- Job: close the top of a valve's air cylinder, hold its springs and stop its piston. Heights are from the cylinder's rim.
- Cylinder: internal thread M75 × 2, 29 mm deep, then a 73 mm bore, which narrows to 72 mm between −38 and −40 mm; about 80 mm outside. A 3 mm hole in its wall, at −29.5 mm, vents the springs' room and must stay open.
- Springs: together 36.9 N/mm, 75 mm long when free and 46.5 fitted. They push on a loose plate, 58 mm across with a 25.6 mm hole, whose back is at −8 mm and must stay centred.
- Piston rim: radii 31.6 to 35.9 mm. It must stop at −44 mm with 1,420 N, on top of 1,350 N from the springs.
- Indicator: 12 mm across, rising through the middle to 10.8 mm.
- A clear cap screws in over it: M18 × 1.5, O-ring 18 × 1.5.
- A fitter must be able to open it without the springs throwing it off.
- 6,000 a year.
- Acid fumes, 60 °C, no exposed metal.

Springs that are squeezed by 28.5 mm set the length of the thread. I make the plug 27 mm long, about 26 of it full thread. At the last turn the springs are still squeezed by 2.5 mm and push with only 92 N. A 10 mm thread, 9 of it full, would let go at about 720 N.

The material is PVDF, for the fumes, and the part is moulded. Below its thread the plug runs on as a sleeve to −44 mm, where it stops the piston. The sleeve's end has 364 mm², so 1,420 N gives 3.9 MPa, and the force goes straight into the thread.

The top is 3 mm thick. Eighteen ribs, 8 mm deep, and two rings carry the spring plate without a thick lump to mould. A 25 mm hub centres the plate and holds the cap's thread. Two blind holes take a pin spanner.

The part in CadQuery (millimetres):

```python
"""Cover. z = 0 sits on the housing's rim."""

from math import radians, tan
import cadquery as cq

DRAFT = 1
STROKE = 8
HOUSING_Z = 69
HOUSING_H = 73
COVER_D, COVER_T = 79.5, 3
PLUG_D = 75
PLUG_L = 27
RIBS, RIB_T, COVER_RIB_H, COVER_HUB_D, COVER_HUB_H = 18, 1.8, 8, 25, 12
SLEEVE_D, SLEEVE_BORE = 71, 65.5
SPANNER_D, SPANNER_DEPTH, SPANNER_CIRCLE = 4, 4, 49.5
PISTON_Z = 81
SKIRT_H = 9
SPRINGS = {"outer": (5.5, 55, 3.25, 75), "inner": (4, 38, 5, 75)}  # wire, outside, coils, free length
SIGHT_D = 18
SIGHT_THREAD = 7
COVER_Z = HOUSING_Z + HOUSING_H
SLEEVE_L = COVER_Z - PISTON_Z - SKIRT_H - STROKE


def lean(height, angle=DRAFT):
    return height * tan(radians(angle))


def down_from(z):
    return cq.Workplane(cq.Plane((0, 0, z), (1, 0, 0), (0, 0, -1)))


def turned(*points):
    """A closed figure in the XZ plane, revolved about Z."""
    return cq.Workplane("XZ").polyline(points).close().revolve(360, (0, 0), (0, 1))


def ribs(z, inner, outer, height, count=RIBS, thick=RIB_T):
    """Radial ribs that hang from the level z."""
    return (
        down_from(z)
        .polarArray((inner + outer) / 2, 0, 360, count)
        .rect(outer - inner, thick)
        .extrude(height, taper=DRAFT)
    )


def ring_rib(z, r, height):
    tip = RIB_T / 2 - lean(abs(height))
    return turned((r - RIB_T / 2, z), (r + RIB_T / 2, z), (r + tip, z + height), (r - tip, z + height))


plug, hub, bore = PLUG_D / 2, COVER_HUB_D / 2, SIGHT_D / 2
sleeve, hollow, taper = SLEEVE_D / 2, SLEEVE_BORE / 2, lean(SLEEVE_L - PLUG_L)

cover = (
    turned((0, 0), (COVER_D / 2, 0), (COVER_D / 2 - lean(COVER_T), COVER_T), (0, COVER_T))
    .faces(">Z").edges().fillet(2)
)

# Threaded plug, which runs on as a sleeve to stop the piston at its rim
cover = cover.union(
    turned((hollow, 0), (plug, 0), (plug, 1 - PLUG_L), (sleeve, -1 - PLUG_L), (sleeve - taper, -SLEEVE_L),
           (hollow + lean(SLEEVE_L), -SLEEVE_L))
)

# A hub that centres the spring plate, and ribs and rings that turn on it
cover = cover.union(
    turned((0, 0), (hub, 0), (hub - lean(COVER_HUB_H), -COVER_HUB_H), (0, -COVER_HUB_H))
    .faces("<Z").edges().fillet(1.5)
)
cover = cover.union(ribs(0, hub - 1, hollow + 1, COVER_RIB_H))
for wire, outside, *_ in SPRINGS.values():
    cover = cover.union(ring_rib(0, (outside - wire) / 2, -COVER_RIB_H))

# Blind holes for a pin spanner
cover = cover.union(
    down_from(0)
    .polarArray(SPANNER_CIRCLE / 2, 0, 360, 2)
    .circle(SPANNER_D / 2 + RIB_T)
    .extrude(SPANNER_DEPTH + RIB_T - COVER_T, taper=DRAFT)
)
cover = cover.cut(
    down_from(COVER_T)
    .polarArray(SPANNER_CIRCLE / 2, 0, 360, 2)
    .circle(SPANNER_D / 2)
    .extrude(SPANNER_DEPTH)
)

# Thread and seal recess for the sight cap
cover = cover.cut(
    turned((0, COVER_T), (bore + 2, COVER_T), (bore + 2, COVER_T - 1.15), (bore, COVER_T - 1.15), (bore, 1 - SIGHT_THREAD),
           (bore + lean(COVER_HUB_H), -COVER_HUB_H), (0, -COVER_HUB_H))
)

result = cover
```
